Rain must not enter a walker's motor housing between its round lid and the barrel that the lid closes. The lid's pads rest metal on metal at three M4 screws, 120° apart on a 50 mm radius, and leave a flat gap of 1.0 mm all round. The seal may use the band from the 91 mm bore, which the lid's spigot enters, out to 96.6 mm, where the lid's flat face ends; the pads begin at 97.6 mm. Two rubber cable grommets lie flush with the barrel's face. The rating is IPX3, the lid comes off for service, and 4,000 seals are needed a year.

The pads fix the gap, so the seal must fill 1.0 mm whatever the screws' torque. Closed-cell EPDM foam, 1.5 mm thick when free, is squeezed by a third. It follows the faces and the edges of the grommets at a low force, and it soaks up no water. A hard flat gasket would need far more clamping force than three screws with pads beside it can give.

The ring is 96.6 mm outside and 91.2 mm inside. That leaves 0.1 mm to the bore and 0.5 mm to the pads, so no foam gets under the metal contacts and spoils the gap. The band is 2.7 mm wide. At each screw a 4.2 mm circle nicks its outer edge by 0.4 mm, and 2.3 mm of unbroken seal remains inside the screw.

It is cut from sheet on a steel-rule die in one stroke.

The model, in CadQuery:

```python
"""Lid gasket. Closed-cell EPDM foam, drawn at its free thickness."""

import math
import cadquery as cq


def polar(r, angle):
    return (r * math.cos(math.radians(angle)), r * math.sin(math.radians(angle)))


REGISTER = 91
GASKET_D = 96.6
EARS = [polar(50, angle) for angle in (60, -60, 180)]
GASKET = 1.5

ears = cq.Workplane("XY").pushPoints(EARS).circle(4.2 / 2).extrude(GASKET)

gasket = (
    cq.Workplane("XY")
    .circle(GASKET_D / 2)
    .circle((REGISTER + 0.2) / 2)
    .extrude(GASKET)
    .cut(ears)
)

result = gasket
```
